- Connects a servo motor to the thin drive bar of a robot's last axis, and sets the bar's end play to 0.1 mm.
- Datum: the rear face of the bar's ball bearing (12 × 21 × 5); distances run back toward the motor.
- Bar: 12 mm, ends at 22 mm, with a key 4 mm wide and 4 mm high that lies from 4 to 18 mm.
- Motor shaft: 19 mm, from its tip at 26 mm to the flange at 71 mm. Its key, 6 mm wide, lies from 29 to 54 mm. The motor is pushed in last and its axis may be a few hundredths off.
- A gear's hub with a 25 mm bore surrounds the first 5 mm. Later a bearing of 35 mm bore must slide over the whole coupling.
- About 6 N m at peak, 4,100 rpm; a dry room.
- Quantity: 400 a year.

Bar and motor each have their own bearings, so a sleeve that gripped both would strain them. This one is fixed to the bar and loose on the motor.

It is turned from C45, 32 mm across and 56 long, so the 35 mm bearing passes over it. The first 6 mm is turned down to 22 mm to enter the gear's hub. A 17 mm nose faces the bar's bearing and stays clear of its outer ring. The gear's hub keeps a feeler out of that gap. The sleeve also hides the bar's end. So a helper presses the bar back toward the motor from its far end, still open at the wrist, while the fitter slides the sleeve up to the bearing, draws it off by 0.1 mm on a dial gauge and locks it with an M5 set screw on the bar's key. The tube that carries the bearing has play of its own. With that tube held back too, the sleeve must then show the same 0.1 mm when it is pushed and pulled. The screw lies below the surface.

The motor's end is bored 19.15 mm, which leaves 0.15 mm on the shaft. Its key drives in a slot that is open at the end, so the motor plugs in and pulls out without a tool in the room. At 6 N m that key bears about 630 N.

The model, in CadQuery:

```python
"""T coupling. z = 0 is the face of its nose, 0.1 mm behind the bearing's rear face; the motor lies toward -z."""

import cadquery as cq

SHAFT = 19
KEY = (6, 6, 25)
BAR_D = 12
BAR_KEY = (4, 4, 14)
D = 32
L = 56
BORE = SHAFT + 0.15  # the T motor's shaft floats in it
SCREW = -13


def key_depth(key):
    return {(4, 4): 2.5, (6, 6): 3.5, (8, 7): 4, (8, 5): 3.1}[key[:2]]  # DIN 6885


def hub_way(key, shaft):
    """How far from the axis the keyway in a hub reaches."""
    return shaft / 2 - key_depth(key) + key[1] + 0.3


def hub_slot(key, shaft, z0, z1):
    return (
        cq.Workplane("XY", origin=(0, 0, z0))
        .box(hub_way(key, shaft), key[0], z1 - z0, centered=(False, True, False))
    )


COUPLING_PROFILE = [
    (BORE / 2, -L + 0.5),
    (BORE / 2 + 0.5, -L),
    (D / 2 - 0.8, -L),
    (D / 2, -L + 0.8),
    (D / 2, -6 - 0.8),
    (D / 2 - 0.8, -6),
    (22 / 2, -6),
    (22 / 2, -0.5),
    (17 / 2, -0.5),
    (17 / 2, 0),
    (BAR_D / 2 + 0.3, 0),
    (BAR_D / 2, -0.3),
    (BAR_D / 2, -23),
    (BORE / 2, -23),
]


def coupling_slot():
    """The motor's key drives in a slot that is open at the end."""
    w = KEY[0]
    return (
        cq.Workplane("YZ")
        .moveTo(-w / 2, -L - 1)
        .lineTo(w / 2, -L - 1)
        .lineTo(w / 2, -24 - w / 2)
        .threePointArc((0, -24), (-w / 2, -24 - w / 2))
        .close()
        .extrude(D)
    )


def set_screw():
    """The M5 hole from the outside into the bar's keyway."""
    x0, x1 = hub_way(BAR_KEY, BAR_D) - 0.5, D / 2 + 0.5
    return cq.Workplane("YZ", origin=(x0, 0, SCREW)).circle(5 / 2).extrude(x1 - x0)


sleeve = (
    cq.Workplane("XZ")
    .polyline(COUPLING_PROFILE)
    .close()
    .revolve(360, (0, 0, 0), (0, 1, 0))
    .cut(coupling_slot())
    .cut(hub_slot(BAR_KEY, BAR_D, -24, 0))
    .cut(set_screw())
)

result = sleeve
```
